Changing the upper die of a bench crimping press calls for an adapter, 300 a year, that carries the die 16 mm below the face of its holder and takes 25 kN upward. The holder has a T-slot from front to back, 18 mm wide and 3 mm high behind an opening 7 mm wide and 6 mm deep; its lips end 17.5 mm in front of the ram's axis, a stop pin stands 17.7 mm behind it, and a guard 52 mm in front limits the way out. The die is 9 mm wide and 32 mm long, with shoulders either side of a tang 5.46 mm thick and 10 mm high, which is tapped M4 across, 5.5 mm from the shoulders.

The die's shoulders decide the material. They press on two strips that are together 3.5 mm wide and 32 mm long: 25,000 / 112 = 223 N/mm² on average. I mill the adapter from 42CrMo4, harden it, and grind its sole and top.

- **Die slot:** 5.5 mm wide and 10.5 mm deep, so the tang ends 0.5 mm short and the shoulders carry. A countersunk M4 screw draws the tang against one cheek, which places it the same way each time.
- **Foot:** 17.6 mm wide, under a neck of 6.85 mm. The body, 10.85 mm wide, starts 1 mm clear of the holder's face, so the thrust passes only through the sole. The neck is relieved to 6.45 mm beside the slot's lips, and carries 25,000 / (6.45 x 35) = 111 N/mm².
- **Way out:** sliding the full 35 mm would bring the front to 52.5 mm, into the guard. The foot's wings therefore end 4.5 mm behind the axis. After 22.5 mm at most they have left the lips, and the adapter drops free with its front at 40 mm, 12 mm short of the guard.

Inside corners have a 0.5 mm radius for the quench. That includes the two where the wings end against the foot's middle: left sharp, they could crack in hardening, and the radius adds at most 0.5 mm to the way out.

CAD program (build123d, mm):

```python
"""Upper adapter, upside down: z = 0 is the holder's face, z runs down to the die, y to the rear and x to the left; the ram's axis is x = y = 0."""

from math import radians, sin, tan
from build123d import *

STANDS = (Align.CENTER, Align.CENTER, Align.MIN)
HANDS = (-1, 1)  # right, left
SUNK_HEAD = 2.24
CLEAR = {3: 3.4, 4: 4.5, 5: 5.5, 6: 6.6, 8: 9}
ROOT_R = 0.5  # inside corners of hardened pieces
UNDERCUT_DEPTH = 0.2
TEE_W, TEE_H, TEE_NECK_H, UPPER_NECK_W, TEE_PLAY = 18, 3, 6, 7, 0.15
FOOT_W = TEE_W - 0.4
ADAPTER_L = 35
ADAPTER_W = 11
UPPER_ADAPTER_H = 16
ADAPTER_CHAMFER, ADAPTER_LIFT, ADAPTER_SOLE, ADAPTER_LEDGE = 1.5, 1, -TEE_NECK_H - TEE_H, -TEE_NECK_H - TEE_PLAY
UPPER_SLOT = (5.5, 10.5)
WING_END = 4.5  # the T-foot's wings end here, so the adapter drops out after 22.5 mm at most, short of the guard
DIE_SCREW_Z = 5.5
ROOT_RELIEF = 3


def rounded(corners):
    """A face through corners (x, y) or (x, y, radius)."""
    points, stops = [Vector(c[0], c[1]) for c in corners], []
    for k, corner in enumerate(corners):
        here, radius = points[k], corner[2] if len(corner) > 2 else 0
        back, on = (points[k - 1] - here).normalized(), (points[(k + 1) % len(points)] - here).normalized()
        half = radians(back.get_angle(on)) / 2
        crown = here + (back + on).normalized() * (radius / sin(half) - radius) if radius else None
        stops.append((here + back * (radius / tan(half)), crown, here + on * (radius / tan(half))))
    edges = []
    for k, (start, crown, end) in enumerate(stops):
        if (start - stops[k - 1][2]).length > 1e-6:
            edges.append(Edge.make_line(stops[k - 1][2], start))
        if crown is not None:
            edges.append(Edge.make_three_point_arc(start, crown, end))
    face = Face(Wire(edges))
    return face if face.normal_at().Z > 0 else -face


def facing(point, way, x_way=None):
    """The place whose z runs that way."""
    return Plane(point, x_dir=x_way, z_dir=way).location


def bore(points, way, d, depth):
    """Flat-bottomed or through holes from points on a face."""
    with Locations(*[facing(p, way) for p in points]):
        Cylinder(d / 2, depth, align=STANDS, mode=Mode.SUBTRACT)


def sink(points, way, d, angle=90):
    with Locations(*[facing(p, way) for p in points]):
        Cone(d / 2, 0, d / 2 / tan(radians(angle / 2)), align=STANDS, mode=Mode.SUBTRACT)


def countersunk(points, way, d, depth):
    bore(points, way, CLEAR[d], depth)
    sink(points, way, SUNK_HEAD * d)


def side_grooves(root, low, high):
    """Along y on both sides, from x = +-root outward; their corners are rounded for the quench."""
    for hand in HANDS:
        x, clear = hand * root, hand * FOOT_W
        extrude(Plane.XZ * rounded([(clear, low), (x, low, ROOT_R), (x, high, ROOT_R), (clear, high)]), ADAPTER_L, both=True, mode=Mode.SUBTRACT)


def adapter_outline(height, spare=0):
    """As seen from the side; spare is left on sole and top for the wheel."""
    end = ADAPTER_L / 2
    return rounded(mirrored([(end, ADAPTER_SOLE - spare), (end, height - ADAPTER_CHAMFER), (end - ADAPTER_CHAMFER - spare, height + spare)]))


def mirrored(half):
    return [*half, *[(-x, y) for x, y in reversed(half)]]


height = UPPER_ADAPTER_H
neck_w = UPPER_NECK_W
slot = UPPER_SLOT
screw_hand = -1

half, neck, cheek, floor = (ADAPTER_W - TEE_PLAY) / 2, (neck_w - TEE_PLAY) / 2, slot[0] / 2, height - slot[1]
with BuildPart() as adapter:
    extrude(Plane.YZ * adapter_outline(height), FOOT_W / 2, both=True)
    side_grooves(half, ADAPTER_LEDGE, height + 2 * ROOT_R)
    if neck < half:
        side_grooves(neck, ADAPTER_LEDGE, ADAPTER_LIFT)
    side_grooves(neck - UNDERCUT_DEPTH, ADAPTER_LEDGE, ADAPTER_LEDGE + ROOT_RELIEF)  # clears the lips of the T-slot
    for hand in HANDS:
        wing = [(hand * neck, WING_END, ROOT_R), (hand * FOOT_W, WING_END), (hand * FOOT_W, ADAPTER_L), (hand * neck, ADAPTER_L)]  # rounded against the foot's middle
        extrude(Plane.XY.offset(ADAPTER_SOLE) * rounded(wing), ADAPTER_LEDGE + ROOT_R - ADAPTER_SOLE, both=True, mode=Mode.SUBTRACT)
    extrude(Plane.XZ * rounded([(-cheek, height), (-cheek, floor, ROOT_R), (cheek, floor, ROOT_R), (cheek, height)]), ADAPTER_L, both=True, mode=Mode.SUBTRACT)
    countersunk([(screw_hand * half, 0, height - DIE_SCREW_Z)], (-screw_hand, 0, 0), 4, ADAPTER_W)

result = adapter.part
```
